A servo motor of 2.4 kg drives a back gauge through a toothed belt, and this part must hold it on a 10 mm drive plate and let it slide 10 mm sideways to tighten the belt. With the motor's axis and the plate's rear face as datum, the plate has an opening 93 mm wide and 83 high, through which the motor comes from the front, and M6 threads 58 mm to either side, 15 mm above and 32 mm below the axis; the motor has an 80 mm square flange level with the rear face, a spigot of 70 × 3 mm and M6 screws on a circle of 90 mm. The belt runs over a 37 mm pulley, rises at 14.8° to one side and begins 10.5 mm behind the plate; peak torque is 3.9 kN × 10 mm / 2π = 6.2 N m, and 60 mounts a year are needed.

A flat plate behind the opening is all the motor needs. It is S235, 8 mm thick, which leaves 2.5 mm to the belt and gives the motor's M6 screws 8 mm of thread. The blank is laser-cut; bore, slots and threads are milled in one set-up, because the 70 mm bore centres the motor, whose four screws must then meet their threads. Blackening protects it.

At 146 × 96 mm the plate overlaps the opening by 6.5 mm above and below, and by enough at the sides for the fixing screws. Their four slots are 6.6 mm wide and allow 10 mm of travel, along which the mount is pulled until the belt is tight.

The screws are not placed evenly about the axis, for the belt's sake. The upper one on the belt's side lies midway between its two runs, and its head stands there freely. At 32 mm above the axis, matching the lower ones, that head would foul the upper run.

The model, in FreeCAD:

```python
"""Servo mount. Origin on the motor's axis, in the face that lies on the drive plate; y points down and z to the rear."""

import math
import FreeCAD as App
import Part
from FreeCAD import Vector

ORIGIN = Vector(0, 0, 0)
CLEAR = {3: 3.4, 4: 4.5, 5: 5.5, 6: 6.6, 8: 9, 10: 11, 12: 13.5, 16: 17.5, 20: 22}
MOUNT_W = 146
MOUNT_H = 96
MOUNT_T = 8
MOUNT_TRAVEL = 10
MOUNT_SCREWS = [(x, drop) for x in (-58, 58) for drop in (-15, 32)]  # the belt passes on both sides of an upper one
SERVO_SPIGOT = 70
SERVO_HOLES = [(45 * math.cos(math.radians(a)), 45 * math.sin(math.radians(a))) for a in (45, 135, 225, 315)]


def slot(x, y, travel, d, height):
    r = d / 2
    x1, x2 = x - travel / 2, x + travel / 2
    a, b = Vector(x1, y - r, 0), Vector(x2, y - r, 0)
    c, e = Vector(x2, y + r, 0), Vector(x1, y + r, 0)
    wire = Part.Wire([
        Part.LineSegment(a, b).toShape(),
        Part.Arc(b, Vector(x2 + r, y, 0), c).toShape(),
        Part.LineSegment(c, e).toShape(),
        Part.Arc(e, Vector(x1 - r, y, 0), a).toShape(),
    ])
    return Part.Face(wire).extrude(Vector(0, 0, height))


def drill(shape, d, places, depth):
    return shape.cut([Part.makeCylinder(d / 2, depth, p) for p in places])


def lead_in(shape, d, places, size=1):
    """A chamfer of 45 degrees at the mouth of a hole."""
    return shape.cut([Part.makeCone(d / 2 + size, d / 2, size, p) for p in places])


mount = Part.makeBox(MOUNT_W, MOUNT_H, MOUNT_T, Vector(-MOUNT_W / 2, -MOUNT_H / 2, 0))
corners = [e for e in mount.Edges if e.BoundBox.ZLength > MOUNT_T / 2]
mount = mount.makeFillet(8, corners)
mount = mount.cut([slot(x, y, MOUNT_TRAVEL, CLEAR[6], MOUNT_T) for x, y in MOUNT_SCREWS])
mount = drill(mount, SERVO_SPIGOT, [ORIGIN], MOUNT_T)
mount = lead_in(mount, SERVO_SPIGOT, [ORIGIN], 0.5)
mount = drill(mount, 6, [Vector(x, y, 0) for x, y in SERVO_HOLES], MOUNT_T)

result = mount.removeSplitter()
Part.show(result)
```
